Each of two alignment cameras hangs below a sliding carrier plate, and this part is the link between them. Take the carrier's underside and the vertical lens axis as datum. The carrier covers 8 to 94 mm to one side of the axis, but screw heads leave only a strip 19.5 mm wide free along it. The camera's mounting face is 15 mm from the axis, with two M4 threads 91 and 115 mm below the carrier, and its lens ends at 184 mm. A ring light, 108 mm across with a 44 mm opening, must sit centred on the axis within 10 mm below the lens. Its two holes for M4 screws are 31 and 43 mm from the axis, on the carrier's side. The camera and light weigh about 0.5 kg; a knock may bring 50 N. Operators slide the cameras by hand. The need is 60 a year.

Stray movement here would show as a false reading, so the column is a solid bar. I saw 50 x 16 mm flat bar of 6061 to 188 mm, drill and tap it, and anodise it black so that it does not reflect the lamps. At 16 mm it fits between the screw heads.

The camera bears on the bar's narrow face. Its M4 screws pass through the full 50 mm from the other side, where their heads are easy to reach.

The length puts the ring light 4 mm below the lens. Its two M4 threads in the lower end are 31 and 43 mm from the lens axis, within the ring's width. Two M5 threads in the upper end, 14 mm apart, hold the column to the carrier. A knock of 50 N at the light bends it 50 x 188³ / (3 x 70,000 x 17,070) = 0.09 mm, and it springs back.

The model, in FreeCAD:

```python
"""Camera column. z points down, and the carrier's underside is at z = 62; the lens axis is at x = 40, y = 0."""

import math
import FreeCAD as App
import Part
from FreeCAD import Vector

UP = Vector(0, 0, 1)
DOWN = Vector(0, 0, -1)
LEFT = Vector(-1, 0, 0)
PITCH = {3: 0.5, 4: 0.7, 5: 0.8, 6: 1, 8: 1.25, 10: 1.5, 12: 1.75, 16: 2, 20: 2.5}
TAP_DRILL = {3: 2.5, 4: 3.3, 5: 4.2, 6: 5, 8: 6.8, 10: 8.5, 12: 10.2, 16: 14, 20: 17.5}
CLEARANCE = {3: 3.4, 4: 4.5, 5: 5.5, 6: 6.6, 8: 9, 10: 11, 12: 13.5}
POINT = math.tan(math.radians(31)) / 2  # length of a drill's point, in diameters


def both(size, middle=0):
    return (middle - size, middle + size)


GUIDE_15 = (15, 10, 32, 58, 16, 4)
CAMERA_BEAM_T = 18
CARRIER_T = 12
COLUMN_L = 188
CARRIER_Z = 2 * GUIDE_15[4] + CAMERA_BEAM_T
COLUMN_Z = CARRIER_Z + CARRIER_T

# Sets of like screws: diameter, length, the way the heads face, and the seats of the heads
COLUMN_SCREWS = (5, 16, DOWN, [Vector(x, 0, CARRIER_Z + 6) for x in both(7)])
CAMERA_SCREWS = (4, 55, LEFT, [Vector(-25, 0, z) for z in both(12, 165)])
RING_SCREWS = (4, 25, UP, [Vector(x, 0, COLUMN_Z + COLUMN_L + 17) for x in (-3, 9)])


def block(x, y, z):
    return Part.makeBox(x[1] - x[0], y[1] - y[0], z[1] - z[0], Vector(x[0], y[0], z[0]))


def clear(part, screws):
    """Clearance holes."""
    d, length, way, places = screws
    for place in places:
        part = part.cut(Part.makeCylinder(CLEARANCE[d] / 2, length, place, way * -1))
    return part


def tap(part, *sets):
    """Tapped holes: two pitches past the screw, drilled two more."""
    for d, length, way, places in sets:
        pitch, core = PITCH[d], TAP_DRILL[d]
        thread, drilled = length + 2 * pitch, length + 4 * pitch
        shank = way * -1
        for place in places:
            part = part.cut(Part.makeCylinder(d / 2, thread, place, shank))
            part = part.cut(Part.makeCylinder(core / 2, drilled, place, shank))
            part = part.cut(Part.makeCone(core / 2, 0, POINT * core, place + shank * drilled, shank))
    return part


def make_camera_column():
    part = block(both(25), both(8), (COLUMN_Z, COLUMN_Z + COLUMN_L))
    part = clear(part, CAMERA_SCREWS)
    return tap(part, COLUMN_SCREWS, RING_SCREWS)


result = make_camera_column()
Part.show(result)
```
